At the back of a robot joint, one part must centre the angle encoder, support the cable tube's end and carry the drive board. Datum: its face on three pillars, z towards the board.

- Pillars: M4 on a 123 mm circle, first at 30°.
- Ball bearing: Ø44 outside, z = -0.5 to 4.5. The Ø35 tube inside it turns and ends at z = 4.5.
- Encoder head: against z = 0, with a 48 mm recess 1.1 mm deep; two M2 × 6 screws on 67 mm, at 0° and 180°, heads at z = 3.
- Board: underside at z = 8, on three M3 studs, 102 mm circle, first at 60°. Its transistors need cooling over 38 × 12 mm, centred at y = 26, through a pad squeezed to 1 mm.
- Cable liner: Ø33.6, z = 5.5 to 7; its 3 mm peg at y = -26 reaches 3 mm below z = 7.
- 800 a year.

Encoder and bearing must share one centre, so both seats are turned on one part: a 43.99 mm bore for the bearing and, outside it, a 47.98 mm pilot, 1 mm high, for the encoder head.

The plate is 3 mm thick and Ø131, just enough to support the M4 heads. In the middle it rises to a Ø74 hub that ends at z = 7. That leaves 1 mm under the board for the thermal pad and puts metal under nearly all of it. Heat then spreads through the plate to the pillars, which is why I choose 6061 over plastic or steel.

The hub's lip has a 34 mm bore for the liner and starts at z = 5.5, 1 mm clear of the turning tube. A blind 3.1 mm hole takes the peg and keeps the liner from turning. Counterbores sink the encoder's screws to z = 3, clear of the board.

The part in CadQuery (millimetres):

```python
"""Reader bracket 40. Centres the encoder head on the cable tube's bearing and carries the drive board, whose heat goes through its hub and the pillars to the carrier."""

import math
import cadquery as cq

SNUG = 0.02
CLEARANCE = {2: 2.4, 4: 4.5}
CAP_HEAD = {2: 3.8}  # ISO 4762
DRILL_POINT = 140

JOURNAL_FIT = 0.01
READER_PILOT, BRACKET_T = 1, 3
SINK_T = 7
LINER_Z = 5.5
PEG_D = 3
PEG_L = 3
PEG_OUT = 9
PILLAR_ANGLE = 30
BOARD_ANGLE = 60

small_screw = 4
motor_d, stator_d, shaft_d = 131, 115, 45
thin_d, thin_w = 44, 5
pillar_pcd = (stator_d + motor_d) / 2
reader_d = shaft_d + 28

board_bore, board_pcd, board_screw = 34, 102, 3
sink_d = 74  # the bracket's hub, which cools it

pilot, seat, floor, d = thin_d + 4 - SNUG, thin_d - JOURNAL_FIT, thin_w - 0.5, max(motor_d, board_pcd + 5)

bracket = (
    cq.Workplane("XY")
    .circle(d / 2).extrude(BRACKET_T)
    .faces(">Z").workplane().circle(sink_d / 2).extrude(SINK_T - BRACKET_T)
    .faces("<Z").workplane().circle(pilot / 2).extrude(READER_PILOT)
    .faces("<Z").workplane().hole(seat, READER_PILOT + floor)
    .faces("<Z").workplane().hole(thin_d - 2, READER_PILOT + LINER_Z)
    .faces(">Z").workplane().hole(board_bore)
    .faces("<Z or >Z").edges().chamfer(0.3)
    .edges(cq.selectors.RadiusNthSelector(-1)).chamfer(0.3)
)

counterbore = math.ceil(2 * CAP_HEAD[2] + 1) / 2
bracket = (
    bracket
    .faces(">Z").workplane().polarArray(board_pcd / 2, BOARD_ANGLE, 360, 3).hole(board_screw)
    .faces(">Z").workplane().polarArray(pillar_pcd / 2, PILLAR_ANGLE, 360, 3).hole(CLEARANCE[small_screw])
    .faces(">Z").workplane().polarArray((reader_d - 6) / 2, 0, 360, 2)
    .cboreHole(CLEARANCE[2], counterbore, SINK_T - BRACKET_T)
)

peg_r, peg_depth = (PEG_D + 0.1) / 2, PEG_L + 0.3
liner_peg = (
    cq.Workplane("XZ", origin=(0, -board_bore / 2 - PEG_OUT, SINK_T))
    .polyline([
        (0, 0.5),
        (peg_r, 0.5),
        (peg_r, -peg_depth),
        (0, -peg_depth - peg_r / math.tan(math.radians(DRILL_POINT / 2))),
    ])
    .close()
    .revolve(360, (0, 0, 0), (0, 1, 0))
)

result = bracket.cut(liner_peg)
```
